A stainless pinion of module 0.5, with 25 teeth, 20 degrees pressure angle and a 5 mm face, drives a carriage along this rack, up to 343.5 mm either way from the middle, with 60 N at peak and a steady 24 N pressing into the teeth. The rack lies teeth down in an aluminium channel 798 mm long and 8.3 mm wide, whose roof is 5.5 mm above the pitch line and whose 5 mm rear lip can be reached with a screwdriver; covers close both ends. The pinion must roll on from an open end without being lifted, the rack must come out for replacement, and 1,000 are needed yearly.

Brass C360 cuts cleanly at this small module and pairs well with a stainless pinion under a thin film of grease. The bar is 8 mm wide and 6 mm high, so its back bears on the channel's roof, where the pinion presses it.

With 506 teeth it is 794.8 mm long, 1.6 mm short of each channel end, so the covers never touch it. Both ends finish in half a tooth gap, which lets the pinion roll on.

At peak, 60 N on a tooth tip acts 1.125 mm above a root 1.24 mm thick and 5 mm wide: 60 × 1.125 × 6 / (5 × 1.24²) = 53 MPa, low for drawn brass.

One M3 thread across the bar holds it lengthwise. It sits 390 mm from the middle, beyond the pinion's travel, and 3 mm behind the pitch line, clear of the teeth. With that screw out and one cover off, the rack slides out lengthwise.

CAD program (FreeCAD, mm):

```python
"""X rack."""

import math
import FreeCAD as App
import Part
from FreeCAD import Vector

M3 = 3
MODULE = 0.5
PRESSURE = 20
TOOTH_PITCH = math.pi * MODULE
RACK_W = 8
RACK_H = 6
RACK_TEETH = {"X": 506, "Y": 198}  # both ends lie in a gap, so the pinion rolls on and off
X_RACK_SCREW = (-390, 3)


def rack(count):
    """Pitch line on z = 0, teeth up, a gap in the middle and half a gap at each end."""
    end, root, slope = count * TOOTH_PITCH / 2, -1.25 * MODULE, math.tan(math.radians(PRESSURE))
    flanks = [(s * (TOOTH_PITCH / 4 - z * slope), z) for s, z in ((1, root), (1, MODULE), (-1, MODULE), (-1, root))]
    teeth = [(end - (k + 0.5) * TOOTH_PITCH + x, z) for k in range(count) for x, z in flanks]
    outline = [(end, MODULE - RACK_H), (end, root), *teeth, (-end, root), (-end, MODULE - RACK_H)]
    points = [Vector(x, -RACK_W / 2, z) for x, z in outline]
    profile = Part.Face(Part.makePolygon(points + points[:1]))
    return profile.extrude(Vector(0, RACK_W, 0))


screw_hole = Part.makeCylinder(
    M3 / 2, RACK_W, Vector(X_RACK_SCREW[0], -RACK_W / 2, -X_RACK_SCREW[1]), Vector(0, 1, 0)
)

result = rack(RACK_TEETH["X"]).cut(screw_hole)
Part.show(result)
```
